Needed: 60 a year of the outer cover for an air intake. The intake is in the upright rear wall of a robot's tower, and gas and temperature sensors lie behind it. Datum: the intake's centre, on the wall's outer surface.
- Recess for the cover: 58.6 x 56.6, 3 deep, corners R4.3. A tooth 5.4 wide points 1.5 down from the middle of its top edge.
- M3 threads at the recess's floor, 49 apart across and 47 apart in height, in bosses 9 in diameter.
- Felt filter, 53 x 51 x 2, notched round the bosses. It lies on a ledge 6.2 below the surface, round a passage of 48 x 46, less a circle of R7 round each screw.
- The cover holds the filter's edge down.
- Air: about 2.2 l/s inwards.
- Spray up to 60 degrees from the vertical must not pass straight through. It must be impossible to fit upside down.
- Dust and ammonia; the cover comes off often to change the filter.

Spray sets the slots. Each is 4 high and falls 2.5 towards the outside across the 3 mm plate, which leaves a level line of sight of 1.5. A drop at 60 degrees from the vertical falls 3 x tan 30° = 1.7 mm on its way through, so it strikes the slat and runs out again.

Seven slots give 1,150 mm² of opening in the face. Square to their slope they are only 4 x 3 / 3.9 = 3.07 high, which leaves 885 mm², or about 2.5 m/s at 2.2 l/s. The top and bottom slots are 34 long instead of 44. A 44 mm slot at the bottom would break into the screws' countersinks.

A rim 1.5 high on the back presses the felt's edge by 0.3 mm and holds the rest off the slots, so all of the filter works. A notch in the top edge fits over the tooth, so the cover can't go in upside down. It does still go in back to front, with its slots falling inwards, but then the rim and the screws' heads stand out of the wall.

Sloping slots and a rim suit printing, here in resin with the cover on its face. On its back it would stand on the rim, and the plate would hang 1.5 mm above the bed.

CAD program (build123d, mm):

```python
"""Louvre cover. Its slots fall outward, so that spray runs off, and the rim on its back presses the filter's edge.

z = 0 is the plate's back, on the recess's floor, 3 inside the wall's outer surface; z points outward and y up.
"""

from build123d import *

M3_CLEAR = 3.4
M3_SINK = 6.9
BOSS_D = 9
CHAMBER = (48, 46)
CHAMBER_NOTCH = 7
LOUVRE_W, LOUVRE_H, LOUVRE_T, LOUVRE_SCREWS, LOUVRE_KEY = 58, 56, 3, (49, 47), (6, 1.5)
SLAT_PITCH, SLAT_GAP, SLAT_FALL, SLAT_LENGTHS = 6.2, 4, 2.5, (34, 44, 44, 44, 44, 44, 34)
INLET_FILTER = (53, 51)
FILTER_RIM = 1.5
CUT = Mode.SUBTRACT


def corners(pitch, at=(0, 0)):
    """The four points of a rectangular pattern."""
    return [(at[0] + i * pitch[0] / 2, at[1] + j * pitch[1] / 2) for i in (-1, 1) for j in (-1, 1)]


def places(frame, points, z=0):
    return [frame * Pos(x, y, z) for x, y in points]


def air_way(size, notch):
    """An opening behind the louvre cover, between the bosses of its four screws."""
    with BuildSketch() as way:
        Rectangle(*size)
        with Locations(*corners(LOUVRE_SCREWS)):
            Circle(notch, mode=CUT)
    return way.sketch


def louvre_outline(play):
    """The notch in its top edge keeps the cover from going in upside down."""
    with BuildSketch() as outline:
        RectangleRounded(LOUVRE_W + 2 * play, LOUVRE_H + 2 * play, 4 + play)
        with Locations((0, LOUVRE_H / 2 + play)):
            Rectangle(LOUVRE_KEY[0] - 2 * play, 2 * LOUVRE_KEY[1], mode=CUT)
    return outline.sketch


with BuildPart() as cover:
    extrude(louvre_outline(0), amount=LOUVRE_T)
    with BuildSketch():
        add(air_way(INLET_FILTER, (BOSS_D + 1) / 2))
        add(air_way(CHAMBER, CHAMBER_NOTCH), mode=CUT)
    extrude(amount=-FILTER_RIM)
    for row, length in enumerate(SLAT_LENGTHS):
        low = (row - len(SLAT_LENGTHS) // 2) * SLAT_PITCH - SLAT_GAP / 2
        with BuildSketch(Plane.YZ):
            Polygon((low, 0), (low + SLAT_GAP, 0), (low + SLAT_GAP - SLAT_FALL, LOUVRE_T), (low - SLAT_FALL, LOUVRE_T), align=None)
        extrude(amount=length / 2, both=True, mode=CUT)
    with Locations(*places(Pos(), corners(LOUVRE_SCREWS), LOUVRE_T)):
        CounterSinkHole(M3_CLEAR / 2, M3_SINK / 2, counter_sink_angle=90)

result = cover.part
```
